- Leads the bead chain out of a lamp's pull switch, so that it runs freely whichever way the hand pulls.
- Chain: 3 mm beads at 4.1 mm pitch.
- It is held by a metal bracket, 0.8 mm thick, with a 4.44 mm hole. The bracket's outer face is 17.2 mm from the socket's axis, and the chain comes out square to it.
- Nothing may stand out more than 26 mm from the socket's axis. Behind the bracket the chain arrives at 33° to the outlet through a channel 3.8 mm wide.
- A careless pull reaches 90 N, at worst square to the outlet. Normal pulls peak at about 21 N, 10,000 times.
- Visible, handled, dry. 500,000 a year.

The beads need one smooth convex surface, with no edge from throat to rim. A drawn eyelet gives that: 0.4 mm brass, nickel-plated, its end cut open.

The throat is 3.6 mm, 0.6 mm wider than a bead. From there the wall flares with a 3.7 mm radius on the chain's side to a mouth 11.8 mm across. It stands 6.1 mm out from the bracket, 23.3 mm from the socket's axis.

The tube is 4.4 mm outside and fits the bracket's hole. An upset collar, 5.6 mm across, seats in front, and the tail is flared to 5.8 mm behind, so the bell holds itself without another piece. The flared tail also eases the chain's entry.

Pulled sideways with 90 N, the chain leaves about 7.6 mm from the bracket. The tube's section modulus is 4.6 mm³, so the bending stress is 90 × 7.6 / 4.6 = about 150 MPa. The chain also presses the bell inwards with up to 90 N, which adds 90 / 5.0 mm² = 18 MPa. Drawn brass carries both.

The model, in CadQuery:

```python
"""Bell. The beads slide round one convex flare. Its tube is upset into a collar in front of the bracket, and flared behind it.
Z runs out along the outlet, from 0 at the bracket's outer face, 17.2 from the socket's axis."""

import math

import cadquery as cq

SHEET = 0.4
BELL_TUBE_R, BELL_COLLAR_R, BELL_R, BELL_H, BELL_CURVE = 2.2, 2.8, 5.9, 5.7, 3.3
BRACKET_T = 0.8
TAIL_R, TAIL_Z, TAIL_CURVE = 2.9, -1.7, 0.8
COLLAR_CURVE = 0.3

# The tail leans out from the tube by this angle, round a bend centred at (bend_x, bend_z)
bend_corner_z = -BRACKET_T - 0.1
lean = math.atan2(TAIL_R - BELL_TUBE_R, bend_corner_z - TAIL_Z)
cos, sin = math.cos(lean), math.sin(lean)
bend_x = BELL_TUBE_R + TAIL_CURVE
bend_z = bend_corner_z + TAIL_CURVE * math.tan(lean / 2)

bore_r = BELL_TUBE_R - SHEET
bore_curve = TAIL_CURVE + SHEET
flare_x, flare_z = BELL_TUBE_R + BELL_CURVE, BELL_H - BELL_CURVE

wall = (
    cq.Workplane("XZ")
    .moveTo(TAIL_R, TAIL_Z)
    .lineTo(bend_x - TAIL_CURVE * cos, bend_z - TAIL_CURVE * sin)
    .tangentArcPoint((BELL_TUBE_R, bend_z), relative=False)
    .lineTo(BELL_TUBE_R, flare_z)
    .tangentArcPoint((flare_x, BELL_H), relative=False)
    .lineTo(BELL_R, BELL_H)
    .lineTo(BELL_R, BELL_H + SHEET)
    .lineTo(flare_x, BELL_H + SHEET)
    .tangentArcPoint((bore_r, flare_z), relative=False)
    .lineTo(bore_r, bend_z)
    .tangentArcPoint((bend_x - bore_curve * cos, bend_z - bore_curve * sin), relative=False)
    .lineTo(TAIL_R - SHEET * cos, TAIL_Z - SHEET * sin)
    .close()
    .revolve(360, (0, 0, 0), (0, 1, 0))
)

# The collar's rim turns by this angle into its sloping front, and is rounded from setback to setback
collar_root_r = BELL_TUBE_R - 0.1
turn = math.atan2(BELL_COLLAR_R - collar_root_r, SHEET)
setback = COLLAR_CURVE * math.tan(turn / 2)

collar = (
    cq.Workplane("XZ")
    .moveTo(collar_root_r, 0)
    .lineTo(BELL_COLLAR_R, 0)
    .lineTo(BELL_COLLAR_R, SHEET - setback)
    .tangentArcPoint(
        (BELL_COLLAR_R - setback * math.sin(turn), SHEET + setback * math.cos(turn)), relative=False
    )
    .lineTo(collar_root_r, 2 * SHEET)
    .close()
    .revolve(360, (0, 0, 0), (0, 1, 0))
)

result = wall.union(collar)
```
